- Sets the release torque of a safety clutch by loading its disc springs; up to 10.4 kN.
- Datum: its spring side, z = 0, at the 500 Nm setting. The hub's M105 × 3 thread runs from z = 4.1 to 17.0; a pointer notch in the hub's end face shows the setting.
- Springs: 145 mm outside, 107.5 mm bore, flat at z = 0. They must press on the nut with their inner edge and may dish 2.9 mm past flat, outer edge toward the nut.
- A 107 mm shoulder on the hub, at z = −0.9, must stop it.
- Marks needed for 320 to 800 Nm, spread over 267°; they differ slightly between clutches. The springs work past their peak, so tightening the nut lowers the torque: 320 Nm lies 90° tighter than 500 Nm, and 800 Nm 177° looser.
- Turned by a DIN 1810 A hook spanner, size 135 to 145. Held by an M8 × 10 set screw pushing a pad, 6.5 × 4.5 mm, on the hub's thread; nothing may stick out.
- 400 a year.

A 105 mm thread spreads 10.4 kN widely, so plain C45 is strong enough without hardening. The nut is turned and threaded from hollow bar.

Its spring side has a narrow flat out to 107 mm, which meets the hub's shoulder as the stop. From there it falls away at 1 in 5. The springs therefore touch only at their inner edge and have room to dish.

The outside is 135 mm, with four notches 14 mm wide and 6 mm deep for the spanner. They run right through, so an end mill can pass.

At 14.5 mm thick, the nut leaves the hub's pointer notch visible beyond its end face. The eleven ticks on that face lengthen with torque, and are engraved after each clutch has been measured.

The radial lock hole is 15 mm long. Pad and screw together take 14.5 mm, so the screw sits below the surface.

The part in CadQuery (millimetres):

```python
"""Adjusting nut."""

import cadquery as cq

BREAK = 0.5
BARREL_D = 107  # the hub's shoulder, which is the nut's stop
THREAD_D = 105
DISH = 1 / 5  # slope of the nut's spring side: the springs bear on their inner edge, and can go 3.7 past flat
NUT_D, NUT_W = 135, 14.5
NOTCHES, NOTCH_W, NOTCH_DEPTH, NOTCH_START = 4, 14, 6, 45  # for a hook spanner DIN 1810 A 135-145
NOTCH_R = 2.6  # the end mill's corner
LOCK_D = 8
LOCK_CORE = 6.8
LOCK_TAP = 13
LOCK_Z = 8.5
# Release torque in Nm: degrees that the nut is tightened from the 500 Nm setting
SCALE = {320: 90, 350: 73, 400: 48, 450: 24, 500: 0, 550: -24, 600: -48, 650: -73, 700: -100, 750: -132, 800: -177}
TICK_W, TICK_DEPTH, TICK_R, TICK_L = 1, 0.3, 54, 6.5  # the higher the torque, the longer its tick
NUT_RELIEF = DISH * (NUT_D - BARREL_D) / 2  # in the nut
NUT_TURN = -18
HUB_TURN = -28
TICKS = [(HUB_TURN - NUT_TURN + turn, TICK_L * torque / max(SCALE)) for torque, turn in SCALE.items()]


def half_section(*corners):
    """A turned piece's half section, from corners given as (diameter, z)."""
    return cq.Workplane("XZ").polyline([(d / 2, z) for d, z in corners]).close()


nut = (
    half_section((THREAD_D, 0), (BARREL_D, 0), (NUT_D, NUT_RELIEF), (NUT_D, NUT_W), (THREAD_D, NUT_W))
    .revolve(360, (0, 0, 0), (0, 1, 0))
    .faces(">Z")
    .edges(cq.selectors.RadiusNthSelector(-1))
    .chamfer(BREAK)
)

notches = (
    cq.Workplane("XY")
    .polarArray(NUT_D / 2, NOTCH_START, 360, NOTCHES)
    .rect(2 * NOTCH_DEPTH, NOTCH_W)
    .extrude(NUT_W)
    .edges("|Z")
    .fillet(NOTCH_R)
)
nut = nut.cut(notches)

nut = (
    nut.copyWorkplane(cq.Workplane("YZ", origin=(NUT_D / 2, 0, LOCK_Z)))
    .cboreHole(LOCK_CORE, LOCK_D, LOCK_TAP, NUT_D / 2)
)

for angle, length in TICKS:
    tick = (
        cq.Workplane("XY", origin=(TICK_R + length / 2, 0, NUT_W))
        .slot2D(length + TICK_W, TICK_W)
        .extrude(-TICK_DEPTH)
        .rotate((0, 0, 0), (0, 0, 1), angle)
    )
    nut = nut.cut(tick)

result = nut
```
